- Last gear of a tiller's gearbox; drives a square shaft that passes into it.
- Datum: the case's joint plane, z along the axis.
- Pinion: module 4, 25 teeth, 20°, from z -41 to -1, 120 mm away. Reduction 1.4.
- A 126 mm wheel on the pinion's shaft spans z 7 to 37.
- Bearings 6010 (50 x 80 x 16 mm): inner faces at z ±45. Seals for a 50 mm shaft at ±65 to ±73.
- Case inside: 82 mm radius at the joint, narrowing to 80 mm at z ±45.
- Shaft: 28 mm square with its corners turned to 37.5 mm, enters from -z and ends at z 20. Below z -57 it is 38.1 mm round. It must float, as its far bearing may be 2 mm off line.
- A 40 mm press-in cap closes the +z end.
- 306 N m, 420 at peak, 440 rpm, in oil.
- 500 a year.

A reduction of 1.4 on 25 teeth gives 35 teeth, 140 mm across the pitch circle and 148 over the tips, at least 6 mm clear of the case's side wall and 5 mm from its end wall at z -45. The peak torque puts 420 / 0.07 = 6 kN on the teeth, which are 38 mm wide.

Gear, hub and journals are one piece of 42CrMo4. A separate shaft with a key would add a joint and thin the wall round the square. It is turned, broached and hobbed, then hardened, and the journals are ground to 50.02 mm.

The square hole is 28.3 mm, so the shaft can tilt and slide. It runs from z -45 to 15, under the teeth and part of the 58 mm hub. On both sides the bore opens to 40 mm. The square's rounded corners lie on 38.4 mm, so the broach passes freely. The journals keep 5 mm of wall, and no torque goes through them.

The 58 mm shoulders set the bearings, and clear the neighbouring wheel by 28 mm.

CAD program (CadQuery, mm):

```python
"""Output gear."""

import math
import cadquery as cq

STAGE_2 = (4, 25, 35)
BACKLASH = 0.25
OUTPUT_GEAR = [(50.02, -78, -45), (58, -45, -40), (148, -40, -2), (58, -2, 45), (50.02, 45, 78)]
SQUARE = 28
SQUARE_PLAY = 0.3
SQUARE_R = 2
SQUARE_CAP = (40, 7)
OUTPUT_BORE = [(SQUARE_CAP[0], -78, -45), (SQUARE, -45, 15), (SQUARE_CAP[0], 15, 78)]


def polar(radius, degrees):
    return (radius * math.cos(math.radians(degrees)), radius * math.sin(math.radians(degrees)))


def contour(steps, inside=False, edge=0.5):
    """(radius, z) along a row of steps, with a lead-in chamfer on every outside corner."""
    way, points = -1 if inside else 1, []
    for k, (d, z0, z1) in enumerate(steps):
        for z, other, on in ((z0, k - 1, 1), (z1, k + 1, -1)):
            rise = way * (d - steps[other][0]) / 2 if 0 <= other < len(steps) else edge * 2
            corner = [(d / 2 - way * edge, z), (d / 2, z + on * edge)] if rise > edge * 1.5 else [(d / 2, z)]
            points += corner[::on]
    return points


def turned(steps, bore):
    """A turned body with a through bore."""
    outline = contour(steps) + contour(bore, True)[::-1]
    return cq.Workplane("XZ").polyline(outline).close().revolve(360, (0, 0, 0), (0, 1, 0))


def gear_outline(plane, module, teeth):
    """Involute teeth of 20 degrees, the first on +x."""
    pitch_r, pressure = module * teeth / 2, math.radians(20)
    base, tip, root = pitch_r * math.cos(pressure), pitch_r + module, pitch_r - 1.25 * module

    def involute(r):
        a = math.acos(min(base / r, 1))
        return math.tan(a) - a

    def half(r):
        return math.degrees((math.pi * module - BACKLASH) / 4 / pitch_r + involute(pitch_r) - involute(r))

    start = max(base, root + 0.4 * module)
    radii = [start + (tip - start) * (k / 4) ** 1.5 for k in range(5)]
    foot = half(start) + math.degrees(0.08 * module / root)
    outline = plane.moveTo(*polar(root, -foot))
    for k in range(teeth):
        a = 360 * k / teeth
        up = [polar(r, a - half(r)) for r in radii]
        down = [polar(r, a + half(r)) for r in radii[::-1]]
        outline = (
            outline.lineTo(*up[0])
            .spline(up[1:], includeCurrent=True)
            .lineTo(*down[0])
            .spline(down[1:], includeCurrent=True)
            .lineTo(*polar(root, a + foot))
            .lineTo(*polar(root, a + 360 / teeth - foot))
        )
    return outline.close()


def toothed(steps, bore, module, teeth):
    """A turned blank whose largest step is hobbed."""
    d, z0, z1 = max(steps)
    plane = cq.Workplane("XY", origin=(0, 0, z0))
    teeth_body = gear_outline(plane, module, teeth).extrude(z1 - z0)
    gaps = cq.Workplane("XY", origin=(0, 0, z0)).circle(d / 2 + 1).extrude(z1 - z0).cut(teeth_body)
    return turned(steps, bore).cut(gaps)


square = (
    cq.Workplane("XY", origin=(0, 0, OUTPUT_BORE[1][1]))
    .rect(SQUARE + SQUARE_PLAY, SQUARE + SQUARE_PLAY)
    .extrude(OUTPUT_BORE[1][2] - OUTPUT_BORE[1][1])
    .edges("|Z")
    .fillet(SQUARE_R)
)

result = toothed(OUTPUT_GEAR, OUTPUT_BORE, STAGE_2[0], STAGE_2[2]).cut(square)
```
